A trainer's belt is tensioned by a sliding steel bracket that two M4 screws lock to the frame. An adjusting screw pulls the bracket along, and needs a fixed part to pull against. Datum: midway between the locking screws, on the bracket's upper face; forward is along the slide.

1. Locking screws: 6.5 mm to each side, heads 7 mm across. They pass through 4.5 mm slots in the bracket, which is 26 mm wide, and should clamp it without marking the slots' edges.
2. Adjusting screw: M4, along the slide, 13 mm up. It pulls forward with 330 N.
3. The part stays still while the bracket slides beneath it.
4. Room: a roller comes to 7 mm behind the datum, the bracket's upturned end to 18 mm in front, and a cover is 22.5 mm up.
5. 10,000 a year; sweat may reach it.

The locking screws are there already, so they can hold this part too. It is a small angle of 4 mm S235: the foot lies under both screw heads and the upright takes the adjusting screw.

The foot is 26 mm wide, like the bracket, and runs from 6.5 mm behind the datum to the upright. It bridges both slots and spreads the clamping over the bracket's face. Its two holes are 4.5 mm.

The upright's front face is at 17.5 mm, half a millimetre short of the bracket's closest position, and it stands 20 mm high. At 13 mm it is tapped M4; 4 mm of steel gives between five and six turns of thread. The 330 N acts 11 mm above the foot's middle, so across the two holes, where 17 mm of width is left, the stress is about 80 MPa.

It is stamped and bent in one die, with a 4 mm inside radius, then tapped and zinc plated.

CAD program (CadQuery, mm):

```python
"""Idler anchor. X runs forward and Z up; the origin is on the bracket's upper face, 41.5 mm behind the datum."""

import cadquery as cq

CLEAR = {4: 4.5, 5: 5.5, 8: 9}
BRACKET_T = 4
BRACKET_W = 26
ANCHOR_FROM = 35
ANCHOR_TO = 59
LOCK_AT = 41.5
LOCK_SPAN = 13
ADJUSTER_H = 17
TAB_H = 24
LOCK_SCREWS = [(LOCK_AT, way * LOCK_SPAN / 2) for way in (-1, 1)]


def angle_strip(start, end, height):
    """A strip along X whose far end is bent up."""
    inside = end - BRACKET_T
    return (
        cq.Workplane("XZ")
        .moveTo(start, 0)
        .lineTo(end - 2 * BRACKET_T, 0)
        .tangentArcPoint((end, 2 * BRACKET_T), relative=False)
        .lineTo(end, height)
        .lineTo(inside, height)
        .lineTo(inside, 2 * BRACKET_T)
        .tangentArcPoint((inside - BRACKET_T, BRACKET_T), relative=False)
        .lineTo(start, BRACKET_T)
        .close()
        .extrude(BRACKET_W / 2, both=True)
        .edges("(|Z and <X) or (|X and >Z)")
        .fillet(BRACKET_T)
    )


anchor = (
    angle_strip(ANCHOR_FROM, ANCHOR_TO, TAB_H - BRACKET_T)
    .copyWorkplane(cq.Workplane("XY", origin=(0, 0, BRACKET_T)))
    .pushPoints(LOCK_SCREWS)
    .hole(CLEAR[4])
    .copyWorkplane(cq.Workplane("YZ", origin=(ANCHOR_TO, 0, 0)))
    .pushPoints([(0, ADJUSTER_H - BRACKET_T)])
    .hole(4)  # M4
)

result = anchor
```
